- The arm with which an operator tightens a vise screw; one per vise, 1,500 a year.
- Datum: its pivot, on the screw's axis.
- Pivot end: it sits in a steel slot 10.2 mm wide, on a 5 mm pin. The slot's floor is 6.55 mm from the pivot. Its closed side is a half round centred 3.2 mm beyond the pivot. The cheeks reach 13 mm out.
- It must swing 90° in that slot, from square to the screw to in line with it, and rest against floor and closed side.
- Outer end: carries a hand grip about 70 mm long.
- An operator's pull of 250 N, square to the slot's cheeks, must give 35 N·m.
- It gets dropped, knocked and splashed with coolant.

35 N·m from 250 N puts the middle of the hand 140 mm out. With half a grip beyond that, a bar that ends 168 mm from the pivot, 174.5 mm long with its ball, carries the grip nearly to its end.

The weakest place is where the bar leaves the cheeks, 13 mm out, because it is flattened to 10 mm there to enter the slot. The moment is 250 × 128 = 32 N·m on a section modulus of about 173 mm³, or 185 MPa. I use 42CrMo4 bright bar, 13 mm in diameter, which leaves reserve for knocks and harder pulls.

The pivot end is turned to a ball of 6.5 mm radius, so it clears the floor by 0.05 mm and can swing round the corner. The flats run 18 mm from the pivot, 5 mm past the cheeks. A 5.2 mm hole turns on the pin. The far end is chamfered by 1 mm, and knurled to hold the grip.

The part in OpenSCAD (millimetres):

```openscad
// Lever; its knurl is drawn plain.

$fn = 96;

LEVER_D = 13;
LEVER_L = 168;
LEVER_FLAT = 18;
LEVER_EYE = 5.2;
EYE_T = 10;

r = LEVER_D / 2;

// A rod along z that ends in a ball
module lever() {
    rotate_extrude()
        polygon(concat(
            [for (a = [-90 : 360 / $fn : 0]) r * [cos(a), sin(a)]],
            [[r, LEVER_L - 1], [r - 1, LEVER_L], [0, LEVER_L]]
        ));
}

// Two flats and a hole along x
module flats() {
    for (side = [-1, 1])
        translate([side * (EYE_T + r) / 2, 0, (LEVER_FLAT - r) / 2])
            cube([r, 2 * r, r + LEVER_FLAT], center = true);
}

module bore() {
    rotate([0, 90, 0])
        cylinder(d = LEVER_EYE, h = 2 * r, center = true);
}

difference() {
    lever();
    flats();
    bore();
}
```
